Insulator that holds a vehicle's two charging contacts, 48 V and 50 A. 40 a year.

Datum: the block's centre, u across, v up, mm. Two copper strips, 150 × 36 × 5 with 6 mm corners, lie at v ±32. Each is held by M6 countersunk screws at u ±50, with nuts behind. At u 0 an M6 terminal screw passes through a copper pillar, 16 across, which must bear directly on the strip's back.

The block sits on the outside of a 2 mm steel sheet with an opening of 150 × 110. Clearance holes for M5 screws, driven from inside the sheet, are at u ±88, v ±63. The block may stand out 25 at most, strips included, and the strips must stand proud of it. The charger's shoes slide on and press each strip with 100 N. The terminals warm up in use.

The material must insulate, take knocks and hold threads, so the block is PA6, milled from plate on both sides. It measures 200 × 150 × 20 and laps the sheet's opening by 20 to 25 mm all round. With that border the strips stay 25 mm from the block's edge.

Each strip lies in a bed 3 mm deep, with 0.3 mm of play all round. The bed takes the shoes' sliding force, and the copper stands 2 mm proud.

Nylon creeps under a warm clamped joint, which would loosen a terminal. The middle holes are therefore 17 mm, so the 16 mm pillar passes through to the copper and no nylon lies in its grip. The strips' own fixing screws pass through plain 6.6 mm holes.

The mounting threads, M5 and 12 deep, are blind from the back and lie outside the beds. No metal joined to the body shows on the contact face.

CAD program (FreeCAD, mm):

```python
"""Charging block."""

import FreeCAD as App
import Part
from FreeCAD import Vector

CHARGE_W = 200
CHARGE_H = 150
CHARGE_T = 20
CONTACT_L = 150
CONTACT_W = 36
CONTACT_SINK = 3
CONTACT_V = 32
CONTACT_SCREWS = 100
PILLAR = (6.6, 16, 25)
CHARGE_SCREWS = [(u * (CHARGE_W / 2 - 12), v * (CHARGE_H / 2 - 12)) for u in (-1, 1) for v in (-1, 1)]
PITCH = {3: 0.5, 4: 0.7, 5: 0.8, 6: 1, 8: 1.25, 10: 1.5, 12: 1.75, 14: 2, 16: 2, 20: 2.5}
CLEAR = {3: 3.4, 4: 4.5, 5: 5.5, 6: 6.6, 8: 9, 10: 11, 12: 13.5, 14: 15.5, 16: 17.5, 20: 21}
SIDES = (-1, 1)


def rounded_block(length, width, height, radius, y=0, z=0):
    """A block centred on (0, y), standing on z, with rounded upright edges."""
    box = Part.makeBox(length, width, height, Vector(-length / 2, y - width / 2, z))
    uprights = [e for e in box.Edges if e.BoundBox.ZLength > height / 2]
    return box.makeFillet(radius, uprights)


def tapped_hole(d, depth):
    """Cutter of a blind tapped hole, up from z = 0, with the drill's run-out."""
    core, floor = round(d - PITCH[d], 1) / 2, depth + 3 * PITCH[d]
    thread = Part.makeCylinder(d / 2, depth)
    return thread.fuse(Part.makeCylinder(core, floor)).removeSplitter()


CONTACT_HOLES = [(u * CONTACT_SCREWS / 2, v * CONTACT_V) for v in SIDES for u in SIDES]
CONTACT_MIDDLES = [(0, v * CONTACT_V) for v in SIDES]


def contact_bed(side):
    return rounded_block(CONTACT_L + 0.6, CONTACT_W + 0.6, CONTACT_SINK, 6,
                         y=side * CONTACT_V, z=CHARGE_T - CONTACT_SINK)


block = rounded_block(CHARGE_W, CHARGE_H, CHARGE_T, 8)
for side in SIDES:
    block = block.cut(contact_bed(side))
for x, y in CONTACT_HOLES:
    block = block.cut(Part.makeCylinder(CLEAR[6] / 2, CHARGE_T + 2, Vector(x, y, -1)))
for x, y in CONTACT_MIDDLES:
    block = block.cut(Part.makeCylinder((PILLAR[1] + 1) / 2, CHARGE_T + 2, Vector(x, y, -1)))
for x, y in CHARGE_SCREWS:
    block = block.cut(tapped_hole(5, 12).translated(Vector(x, y, 0)))

result = block
Part.show(result)
```
